The key to a transformer's doors must stay trapped in their lock until both leaves are shut. While a leaf is open, a pawl holds each lock rod drawn; shutting the doors frees it. Sizes are from the pawl's pivot, an 8 mm shoulder screw 4.6 mm long that lies across the leaf.

- The leaf's inner face is 20 mm in front of the pivot.
- The drawn rod has a lug 4 mm deep and 10 mm high, straight above the pivot, centred 55 mm up. It slides 36 mm up or down when freed.
- With the doors shut, a flat surface stands 8 mm behind the pivot, 108 mm up. It must push the pawl clear of the lug.
- With a door open, the pawl must engage by itself, with nothing that can tire or break.
- Someone forcing the lock pulls on the lug with 167 N.
- One part for upper and lower rods.
- Outdoors, seldom oiled. 240 a year.

Gravity does not tire, so the pawl has a weight instead of a spring. A broad foot reaches 50 mm behind the pivot and tips the upright arm toward the lug. The whole pawl weighs about 0.12 kg with its centre some 7 mm behind the pivot: 1.2 N x 7 mm = 8 N mm, against about 1 N mm of friction.

It tips 8°, until its heel meets the leaf. The mouth is cut at that same 8°, so it stands square over the lug, with 2 mm above and below. The rounded nose then sticks out 15 mm further than with the doors shut. Pushed back by that much, the arm clears the lug by 2 mm.

The mouth leaves 6.4 mm of the arm's 14 mm. Forced upward, the lug pulls about 6 mm off that section's middle: roughly 38 MPa of bending and 7 MPa of tension.

All this is a flat outline, so it is laser-cut from 4 mm S235 and zinc plated.

The eye is 8.3 mm. At 8.0 mm it would leave the 8 mm screw no sure play: laser cutting can miss by 0.1 mm, and zinc narrows the hole further, by some 0.03 mm. A pawl that sticks would free the key with a door open. At 8.3 mm, 0.17 mm of play is left even then. The pawl hangs up to 0.2 mm lower for it, which the mouth's 2 mm takes up.

The part in FreeCAD (millimetres):

```python
"""Rod pawl. Its weight tips its mouth over the drawn rod's lug, till its heel meets the leaf. Only a push on its nose frees the rod; the origin is in its eye."""

import FreeCAD as App
import Part
from FreeCAD import Vector
from math import cos, radians, sin, sqrt

EYE_D = 8.3  # turns freely on the 8 mm shoulder, even cut 0.1 small and zinc plated
MODULE_W = 2500
HALF_W = MODULE_W / 2
SKIN_T = 2
TUBE = 40
STUD_X = HALF_W - SKIN_T - TUBE / 2
LEAF_T = 2
LEAF_D = 30
ROD_W = 20
ROD_T = 4
ROD_Y = HALF_W - STUD_X
ROD_LUG = (25, 10)
ROD_PAWL_FALL = 8
ROD_PAWL_ARM, ROD_PAWL_MOUTH, ROD_PAWL_NOSE, ROD_PAWL_WEIGHT = (-18, -4), 55, 108, 50  # from the pivot, which is in line with the lug


def point(y, z):
    return Vector(-ROD_T / 2, y, z)


(back, face), fall, play = ROD_PAWL_ARM, radians(ROD_PAWL_FALL), ROD_LUG[1] / 2 + 2
width, heel = face - back, (ROD_Y - LEAF_T + back * cos(fall)) / sin(fall)
radius = width / 2
tip = LEAF_D - ROD_Y - radius
top, bottom = ROD_PAWL_NOSE + radius, ROD_PAWL_NOSE - radius

sides = Part.makePolygon([
    point(back, ROD_PAWL_NOSE),
    point(back, -heel),
    point(ROD_PAWL_WEIGHT, -2 * heel),
    point(ROD_PAWL_WEIGHT, 10),
    point(face, 10),
    point(face, bottom),
    point(tip, bottom),
])
nose = [
    Part.Arc(point(tip, bottom), point(tip + radius, ROD_PAWL_NOSE), point(tip, top)).toShape(),
    Part.LineSegment(point(tip, top), point(back + radius, top)).toShape(),
    Part.Arc(
        point(back + radius, top),
        point(back + radius - radius / sqrt(2), ROD_PAWL_NOSE + radius / sqrt(2)),
        point(back, ROD_PAWL_NOSE),
    ).toShape(),
]
blank = Part.Face(Part.Wire(sides.Edges + nose)).extrude(Vector(ROD_T, 0, 0))

mouth = Part.makeBox(
    2 * ROD_T, ROD_W + ROD_T / 2 + 1, 2 * play,
    Vector(-ROD_T, -ROD_T / 2 - 1, ROD_PAWL_MOUTH - play),
).rotated(Vector(0, 0, 0), Vector(1, 0, 0), ROD_PAWL_FALL)
eye = Part.makeCylinder(EYE_D / 2, 2 * ROD_T, Vector(-ROD_T, 0, 0), Vector(1, 0, 0))

result = blank.cut(mouth).cut(eye)
Part.show(result)
```
